A floor-standing printing machine has a welded steel frame. This member ties its two rear corner posts together at the bottom.

- The posts are 40 mm square tubes with 750 mm between their facing sides. The member's underside is level with the frame's base.
- A rear panel lies against the posts' back faces, so nothing may project there. A floor panel starts 46 mm ahead of those faces.
- The next cross member begins 200 mm above the base.
- A fork truck may lift the 245 kg machine under its front and rear members. Take half the weight, 1,200 N, at mid-span.
- The member must also resist racking when the machine is rolled over a door sill.
- Indoor use, coated with the frame. 60 a year.

The member is a beam between two posts and needs no holes, so I saw it from stock S235 tube, which welds readily to the frame.

The length is 750 mm, to fit between the posts. The section is 40 mm deep, flush with them front and back, and 80 mm high with a 2.5 mm wall. With 1,200 N at mid-span the moment is 1,200 x 750 / 4 = 225 N m. The section modulus, with the corners rounded to 4 mm, is 11,400 mm³, so the stress is 20 MPa.

A 40 mm square tube would also be strong enough, but would bend 0.60 mm where this one bends 0.11 mm. The 80 mm height also doubles the length of joint up each post, which is what resists racking. The ends are cut square.

The model, in build123d:

```python
"""Rear sill."""

from build123d import *

class Space:
    """The box that a piece fills in the machine, as three spans. The piece's own origin is its middle."""

    def __init__(self, xs, ys, zs):
        self.xs, self.ys, self.zs = sorted(xs), sorted(ys), sorted(zs)
        (self.left, self.right), (self.front, self.back), (self.bottom, self.top) = spans = self.xs, self.ys, self.zs
        self.x, self.y, self.z = ((a + b) / 2 for a, b in spans)
        self.size = self.width, self.depth, self.height = tuple(b - a for a, b in spans)
        self.at = Vector(self.x, self.y, self.z)
        self.place = Location(self.at)


def span(width, middle=0):
    return middle - width / 2, middle + width / 2


def run(start, length):
    return start, start + length


WIDTH, BASE_Z, DECK_Z = 830, 80, 1120
DEPTH = 700
TUBE, TUBE_WALL, TUBE_R, SILL_H = 40, 2.5, 4, 80
DECK = Space(span(WIDTH), (0, DEPTH), run(DECK_Z, -10))
INNER_XS = span(WIDTH - 2 * TUBE)
LEFT_POST = Space(run(DECK.left, TUBE), (0, TUBE), (BASE_Z, DECK.bottom))
SILL = Space(INNER_XS, LEFT_POST.ys, run(BASE_Z, SILL_H))


def tube_section(plane, width, height, wall=TUBE_WALL, radius=TUBE_R):
    with BuildSketch(plane) as section:
        RectangleRounded(width, height, radius)
        RectangleRounded(width - 2 * wall, height - 2 * wall, radius - wall, mode=Mode.SUBTRACT)
    return section.sketch


with BuildPart() as tube:
    extrude(tube_section(Plane.YZ, TUBE, SILL_H), SILL.width / 2, both=True)

result = tube.part
```
